- Eight of these hold a round furnace door shut against gas pressure; 96 a year.
- Datum: front face and axis of the vessel's flange, which is 50 thick and 1020 in radius, and may be machined to suit.
- The shut door's rim is 32 thick and lies 0.3 in front of that face. Its lugs reach a radius of 985.
- To open, the door turns 9° clockwise, seen from in front, until notches 120 wide, with their floor at radius 942, come in line with the hooks. Then it swings away.
- Turning shut must also draw the door up the last few millimetres.
- The sides of one hook serve as stops for that turn.
- Load: 41 kN each, outward, at the relief valve's setting. Indoors, near room temperature.

The hook reaches in to radius 952. That overlaps the lug by 33 mm and clears the notch's floor by 10. At 100 wide it passes the notch with 10 to spare on each side.

The slot is 32.6 wide, so the door keeps 0.3 of play. Over half its width the lip slopes back by 3 mm, and that ramp draws the door in.

The neck above the slot is the weak section, 100 × 32. The load acts about 35.5 mm from its middle: 41,000 × 35.5 / 17,070 = 85 MPa of bending, plus 13 of tension, and 19 because only half the lip's width bears. S355 yields at 325 MPa in a block 68 thick, so it carries the 117 MPa with a factor of 2.8.

A stem 32 deep runs back through the flange's rim and 12 beyond, so it can be welded on both faces, with no weld under the lip. I mill the hook's outline from one block, half from each side, and the step and ramp under the lip from the inner face. The corner between lip and neck lies just where the neck is stretched most; left sharp, it would multiply those 117 MPa and could start a crack. So it has a radius of 2 over the hook's whole width, which the cutter from the inner face leaves with its rounded tip. The lug ends 3 short of the neck, so it clears that by 1.

CAD program (build123d, mm):

```python
"""Door hook. A door lug slides under its lip, whose ramp draws the door onto its seal.

Its stem is let through the flange's rim. Fillets of 10 on both faces of the flange carry 41 kN at 60 MPa, and none lies under the lip.

The origin lies on the flange's front face at radius 1020, not on its axis: x points back through the flange, y the way the lugs move as the door shuts, z outward."""

from build123d import *

FLANGE_R, FLANGE_T = 1020, 50
HOOK_W, HOOK_L, HOOK_R, HOOK_HEEL = 100, 100, 952, 12
DOOR_GAP = 0.3
DOOR_T = 32
LUG_R = 985
ADD = Mode.ADD
CUT = Mode.SUBTRACT


def outline(points):
    """A sketch through (u, v) or (u, v, corner radius)."""
    with BuildSketch() as sketch:
        Polygon(*[p[:2] for p in points], align=None)
        for u, v, radius in (p for p in points if len(p) == 3 and p[2]):
            fillet(sketch.vertices().sort_by_distance((u, v, 0))[0], radius)
    return sketch.sketch


def rectangle(u0, u1, v0, v1, r=0):
    return [(u0, v0, r), (u1, v0, r), (u1, v1, r), (u0, v1, r)]


def plate(shape, w0, w1, on=Plane.XY, mode=ADD):
    """Extrudes an outline or a sketch from w0 to w1 along the plane's normal."""
    plane = (Plane(on) if isinstance(on, Location) else on).offset(w0)
    extrude(plane * (outline(shape) if isinstance(shape, list) else shape), w1 - w0, dir=plane.z_dir, mode=mode)


def block(x0, x1, y0, y1, z0, z1, r=0, on=Plane.XY, mode=ADD):
    plate(rectangle(x0, x1, y0, y1, r), z0, z1, on, mode)


HOOK_LIP, HOOK_STEM, HOOK_RAMP = -(2 * DOOR_GAP + DOOR_T), LUG_R + 3 - FLANGE_R, 3
HOOK_ROOT = 2  # radius between lip and neck, within the 3 over the lug

with BuildPart() as piece:
    reach = HOOK_R - FLANGE_R
    plate([(0, 0), (0, reach), (12 - HOOK_L, reach), (-HOOK_L, reach + 12), (-HOOK_L, -14), (14 - HOOK_L, 0)], -HOOK_W / 2, HOOK_W / 2, Plane.XZ)
    block(0, FLANGE_T + HOOK_HEEL, -HOOK_W / 2, HOOK_W / 2, HOOK_STEM, 0)
    slot = Plane.XZ * outline([(HOOK_LIP, reach), (2 * HOOK_RAMP, reach), (2 * HOOK_RAMP, HOOK_STEM), (HOOK_LIP, HOOK_STEM, HOOK_ROOT)])
    for way in (Vector(0, HOOK_W / 2, 0), Vector(-HOOK_RAMP, -HOOK_W / 2, 0)):  # from the middle: the flat half, then the ramp
        extrude(slot, way.length, dir=way.normalized(), mode=CUT)

result = piece.part
```
